A coffee grinder's shaft needs a second bearing below the burrs, and this part carries it. Heights are from the underside of the fixed burr's ears, with the shaft's axis as centre.

Two M4 bolts with 8 mm heads come up through this part and the ears, 26 mm either side of the axis, and clamp with 1,500 N each. The bearing is a bought plastic bush with a shank 10 mm across and 4.5 mm long, and a flange 15 mm across and 1 mm thick. The flange's top must lie 9 mm down, where it stops the turning cone at its lowest.

The cone is 32 mm across and must turn freely above the bush. Ground coffee falls all round it and needs a way past. The shaft's position can differ slightly from the bolts', so the bush must be able to find its own centre at assembly, then stay put under 53 N sideways. Dry coffee, 20,000 a year.

A bent strip reaches under the cone and leaves both sides open for the grounds. It is stainless steel 430, 1.5 mm thick and 16 mm wide, made in a progressive die, which suits 20,000 a year.

The ears lie flat under the burr's ears, and the middle hangs with its upper face 10 mm down, so the bush's 1 mm flange comes to 9 mm. The legs are 35 mm apart inside, 1.5 mm clear of the cone on each side. Bends have a 1.5 mm inside radius, equal to the thickness, and end before the bolt heads begin.

The bolt holes are 5 mm, so the strap can shift 0.5 mm to centre on the shaft. Once clamped, friction holds it: 0.15 × 3,000 = 450 N against 53 N. Each leg bends with at most 26.5 N × 10 mm / 6 mm³ = 44 MPa.

The 10 mm seat for the bush is reamed after stamping, for a sound press fit.

The model, in CadQuery:

```python
"""Strap. Z = 0 is the middle's upper face, 10 mm below the underside of the burr's ears."""

import cadquery as cq

BOLT_PITCH = 52
HUB_H = 6
COARSEST = 3
STRAP_L, STRAP_W, STRAP_T, STRAP_BEND_R, STRAP_INSIDE, STRAP_HOLE = 64, 16, 1.5, 1.5, 35, 5
BUSH_D = 10
BUSH_FLANGE_T = 1
STRAP_DEPTH = COARSEST + HUB_H + BUSH_FLANGE_T  # at the coarsest setting the cone lands on the bush

inside, outside, end = STRAP_INSIDE / 2, STRAP_INSIDE / 2 + STRAP_T, STRAP_L / 2
inner, outer, ear = STRAP_BEND_R, STRAP_BEND_R + STRAP_T, STRAP_DEPTH - STRAP_T

plan = (
    cq.Workplane("XY")
    .slot2D(STRAP_L, STRAP_W)
    .pushPoints([(0, 0)])
    .circle(BUSH_D / 2)
    .pushPoints([(-BOLT_PITCH / 2, 0), (BOLT_PITCH / 2, 0)])
    .circle(STRAP_HOLE / 2)
    .extrude(STRAP_DEPTH, both=True)
)

strap = (
    cq.Workplane("XZ")
    .moveTo(0, -STRAP_T)
    .lineTo(outside - outer, -STRAP_T)
    .tangentArcPoint((outer, outer))
    .lineTo(outside, ear - inner)
    .tangentArcPoint((inner, inner))
    .lineTo(end, ear)
    .lineTo(end, STRAP_DEPTH)
    .lineTo(inside + outer, STRAP_DEPTH)
    .tangentArcPoint((-outer, -outer))
    .lineTo(inside, inner)
    .tangentArcPoint((-inner, -inner))
    .lineTo(0, 0)
    .mirrorY()
    .extrude(STRAP_W, both=True)
    .intersect(plan)
)

result = strap
```
